The bin of a robot vacuum drops in from above. It must hold 230 ml, about 0.1 kg of dust, and be washable. Its own air passage reaches down to 6 mm off the carpet. 100,000 a year.

Datum: robot's centre on the floor, y rearward, in mm. The chassis floor's top is z 18, with a slot x ±41.7, y −38 to −23, its top edge bevelled by 0.8 at 45° all round. A caster housing, 50 across at (0, −80), rises to z 25. The room is radius 78.1, cut off at x ±69.9 and y −5.1; up to z 33 the front narrows to radius 76.2, and up to z 29 the rear to x ±68.2, y −6.8.

A flap closes the passage from above. Its leaf is 51.6 × 10.8, centred at y −30.5, underside z 47, on a 2 mm shaft, 33 long, at y −21.3, z 47.5. A keeper bar, glued on with its underside at z 50.5, holds the shaft down by two nibs, 2 × 2.1 at x ±14, that end at z 48.8. The filter frame sits at z 59.5. The cover's side tabs, inside faces at x ±68.2, have windows 7.4 wide at y −23, with lower edges at z 43.95.

The room settles the outline: a radius of 76.2 mm with flats at x ±68 and y −7. With 1.6 mm walls that holds about 260 ml to the rim. Only some 170 ml lies below the flap, and dust above that begins to hinder it.

The passage is part of the moulding, so no joint can leak. Its mouth is 50 × 9.6 mm, and its edge is bevelled to ride over carpet. The bore narrows upward by 0.6° a side, so that its long core draws out downward. The pipe ends at z 47, where the flap seats, and two ribs carry the flap's shaft in notches, which the keeper bar closes from above.

The floor steps up to z 26 over the caster housing. A barb on each side stands out 1.05 mm, sloped above and flat below at z 44, so the cover's tabs spring over it and hold. ABS is tough enough for that and for washing.

The part in CadQuery (millimetres):

```python
"""Dust bin."""

import math
import cadquery as cq

WALL, THIN = 2, 1.6  # shells; inner mouldings
DRAFT, RIB_DRAFT, SHUT_DRAFT = 1, 0.6, 3
WALL_R, THIN_R = WALL / 2, THIN / 2  # inside corners of shells; of inner mouldings
PLAY = 0.2
BELLY = 16
FLOOR = BELLY + WALL
NOZZLE_Y = -30.5
CASTER = (0, -80)
CASTER_WELL_R = 22
BARRIER_EAR_Z = 30.5
BIN_R, BIN_HALF, BIN_BACK, BIN_RIM = 76.2, 68, -7, 59.5  # 260 ml
MOUTH, MOUTH_Z, NOZZLE_PAD, PIPE_TOP = (50, 9.6, 3.3), 6, (79, 14, 4.5), 47
FLAP_AXIS = (-21.3, 47.5)
FLAP_RIB_X = 14
FLAP_D = 2
KEEPER_Z = 50.5
BIN_CATCH_Y = -23
BIN_CATCH_Z = 44
BIN_BARB = 1.05
NOZZLE_BLEND, MOUTH_BEVEL = (70, 10), 0.8  # the blend's length on the pad, and the height at which it ends


def polar(radius, angle, centre=(0, 0)):
    return (centre[0] + radius * math.cos(math.radians(angle)), centre[1] + radius * math.sin(math.radians(angle)))


def heading(a, b):
    return math.degrees(math.atan2(b[1] - a[1], b[0] - a[0]))


def run(height, angle):
    """How far a wall with this draft leans over the height."""
    return abs(height) * math.tan(math.radians(angle))


def bow_radius(length, width, end):
    a = length / 2 - end
    return (a * a + width * width / 4 - end * end) / (width - 2 * end)


def lens(length, width, end):
    """An oblong with bowed sides and ends of radius end, as a plan: a function of the outward offset and the height."""
    a = length / 2 - end
    angle = heading((0, width / 2 - bow_radius(length, width, end)), (a, 0))

    def plan(out, z):
        u, v = polar(end + out, angle, (a, 0))
        x, y = length / 2 + out, width / 2 + out
        return (
            cq.Workplane("XY", origin=(0, NOZZLE_Y, z))
            .moveTo(u, v)
            .threePointArc((0, y), (-u, v))
            .threePointArc((-x, 0), (-u, -v))
            .threePointArc((0, -y), (u, -v))
            .threePointArc((x, 0), (u, v))
            .close()
            .val()
        )

    return plan


def grown(plan, by):
    """The plan with its edge moved out."""
    return lambda out, z: plan(out + by, z)


def ruled(*wires):
    return cq.Workplane(obj=cq.Solid.makeLoft(list(wires), True))


def prism(plan, z0, z1, taper=DRAFT):
    """The plan extruded from height z0 to z1; it narrows by the taper as it goes."""
    return ruled(plan(0, z0), plan(-run(z1 - z0, taper), z1))


def footed(plan, top, root, floor, radius, taper):
    """A wall that has the plan's size at its free end, and runs out in a radius where it meets the floor."""
    level = floor + math.copysign(0.02, root - top)
    spread = run(top - floor, taper) + radius + 0.05
    wall = prism(plan, top, root, -taper).union(prism(grown(plan, spread), level, root, -RIB_DRAFT))
    ledge = wall.faces().filter(lambda f: f.innerWires() and abs(f.Center().z - level) < 0.01).val()
    return wall.newObject(ledge.innerWires()[0].Edges()).fillet(radius)


def bin_plan(out, z):
    """The bin's rim, or a line that runs out from it."""
    r = 7 + out
    x, back = BIN_HALF - 7, BIN_BACK - 7
    front = -math.sqrt((BIN_R - 7) ** 2 - x**2)
    angle = heading((0, 0), (x, front))
    ax, ay = polar(BIN_R + out, angle)
    bx, by = polar(r, angle / 2, (x, front))
    cx, cy = polar(r, 45, (x, back))
    return (
        cq.Workplane("XY", origin=(0, 0, z))
        .moveTo(-ax, ay)
        .threePointArc((0, -BIN_R - out), (ax, ay))
        .threePointArc((bx, by), (x + r, front))
        .lineTo(x + r, back)
        .threePointArc((cx, cy), (x, back + r))
        .lineTo(-x, back + r)
        .threePointArc((-cx, cy), (-x - r, back))
        .lineTo(-x - r, front)
        .threePointArc((-bx, by), (-ax, ay))
        .close()
        .val()
    )


def caster_step(t):
    radius, z0, z1 = CASTER_WELL_R + 6.5 + t, FLOOR - 1, BARRIER_EAR_Z - 4.5 + t
    cone = cq.Solid.makeCone(radius, radius - run(z1 - z0, 3), z1 - z0, cq.Vector(*CASTER, z0), cq.Vector(0, 0, 1))
    return cq.Workplane(obj=cone).faces(">Z").edges().fillet(THIN_R + t)


def nozzle_blend(t, top):
    """The flanks that blend the nozzle's ends into its pad, or what lies t inside them."""
    (length, z), (_, width, end) = NOZZLE_BLEND, NOZZLE_PAD
    return ruled(
        lens(length - 2 * t, width - 0.8 - 2 * t, end - t)(0, top),
        lens(MOUTH[0] + 2.6, width - 2 - 2 * t, end - t)(0, z + 1.5 * t),
    )


def rib_plan(out, z):
    """A rib that carries the flap, with radii where it meets the pipe."""
    length, width, end = MOUTH[0] + 2, MOUTH[1] + 2, MOUTH[2] + 1
    bow = bow_radius(length, width, end)
    centre = (0, NOZZLE_Y + width / 2 - bow)
    r = WALL_R - out
    x0, x1 = FLAP_RIB_X - 0.7 - WALL_R, FLAP_RIB_X + 0.7 + WALL_R
    y0, y1 = (centre[1] + math.sqrt((bow + WALL_R) ** 2 - x**2) for x in (x0, x1))
    a0, a1 = heading((x0, y0), centre), heading((x1, y1), centre)
    p0, p1 = polar(r, a0, (x0, y0)), polar(r, a1, (x1, y1))
    end_y = FLAP_AXIS[0] + 4 + out
    return (
        cq.Workplane("XY", origin=(0, 0, z))
        .moveTo(*p0)
        .threePointArc(polar(r, a0 / 2, (x0, y0)), (x0 + r, y0))
        .lineTo(x0 + r, end_y)
        .lineTo(x1 - r, end_y)
        .lineTo(x1 - r, y1)
        .threePointArc(polar(r, (a1 - 180) / 2, (x1, y1)), p1)
        .lineTo(p1[0], NOZZLE_Y)
        .lineTo(p0[0], NOZZLE_Y)
        .close()
        .val()
    )


axis_y, axis_z = FLAP_AXIS


def room_corner(edge):
    """Whether the edge bounds the room's floor, or lies where the caster's step meets the wall."""
    p = edge.positionAt(0.5)
    return p.z < FLOOR + THIN + 0.01 or (p.z < BARRIER_EAR_Z - 2 and math.hypot(p.x, p.y) > BIN_R - 4)


# The room inside
room = prism(bin_plan_inner := grown(bin_plan, -THIN), BIN_RIM, FLOOR + THIN).cut(caster_step(THIN))
room = room.edges().filter(room_corner).fillet(THIN_R)

dust_bin = (
    prism(bin_plan, BIN_RIM, FLOOR)
    .faces("<Z")
    .edges()
    .fillet(THIN_R + THIN)
    .cut(room)
    .cut(caster_step(0))
)

# Nozzle
nozzle = (
    footed(lens(MOUTH[0] + 3.3, MOUTH[1] + 3.3, MOUTH[2] + 1.65), MOUTH_Z, FLOOR + 1, FLOOR, THIN_R, 4)
    .faces("<Z")
    .edges()
    .chamfer(MOUTH_BEVEL)
)
dust_bin = (
    dust_bin.union(footed(grown(lens(*NOZZLE_PAD), -0.25), BELLY + 0.6, FLOOR + 1, FLOOR, THIN_R, 10))
    .union(nozzle_blend(0, FLOOR - 0.5))
    .union(nozzle)
    .cut(nozzle_blend(THIN, FLOOR + THIN))
)

# Pipe with radii along its sides, ribs that carry the flap, and barbs for the cover
pipe = prism(lens(MOUTH[0] + 3, MOUTH[1] + 3, MOUTH[2] + 1.5), NOZZLE_BLEND[1] + 2, PIPE_TOP, RIB_DRAFT)
cove = footed(
    grown(lens(MOUTH[0] + 2.8, MOUTH[1] + 2.8, MOUTH[2] + 1.4), -0.1),
    FLOOR + THIN + WALL,
    FLOOR + 1,
    FLOOR + THIN,
    WALL_R,
    DRAFT,
).intersect(
    cq.Workplane("XY", origin=(0, NOZZLE_Y, FLOOR))
    .rect(MOUTH[0] - 2 * MOUTH[2], 2 * MOUTH[1])
    .extrude(PIPE_TOP - FLOOR)
)

z0, z1 = PIPE_TOP - 0.5, KEEPER_Z + 1
rib = prism(rib_plan, KEEPER_Z, FLOOR + 1, -RIB_DRAFT).cut(
    cq.Workplane("YZ")
    .polyline([(-BIN_R, z0), (axis_y - 2.6, z0), (axis_y - 2.6 + run(z1 - z0, RIB_DRAFT), z1), (-BIN_R, z1)])
    .close()
    .extrude(BIN_R, both=True)
)

slot_z = axis_z - FLAP_D / 2 - 0.05
slot = cq.Workplane("XY", origin=(0, axis_y, slot_z)).rect(40, FLAP_D + PLAY).extrude(KEEPER_Z + 1 - slot_z)

dust_bin = (
    dust_bin.union(pipe)
    .union(cove)
    .union(rib)
    .union(rib.mirror("YZ"))
    .cut(slot)
    .cut(prism(lens(*MOUTH), MOUTH_Z, PIPE_TOP + 1, RIB_DRAFT))
)

x, z = BIN_HALF, BIN_CATCH_Z
drop = BIN_RIM - (z - 1)
lean = run(drop, SHUT_DRAFT)
strip = (
    cq.Workplane("XY", origin=(x + 0.8, BIN_CATCH_Y, BIN_RIM))
    .rect(4.4, 8)
    .workplane(offset=-drop)
    .rect(4.4 - 2 * lean, 8 - 2 * lean)
    .loft(ruled=True)
)
barb = (
    cq.Workplane("XZ", origin=(0, BIN_CATCH_Y, 0))
    .polyline([(x - 1, BIN_RIM), (x, BIN_RIM), (x + 0.12, z + 4), (x + BIN_BARB, z + 0.6), (x + BIN_BARB, z), (x - 1, z)])
    .close()
    .extrude(5, both=True)
    .intersect(strip)
)

result = dust_bin.union(barb).union(barb.mirror("YZ"))
```
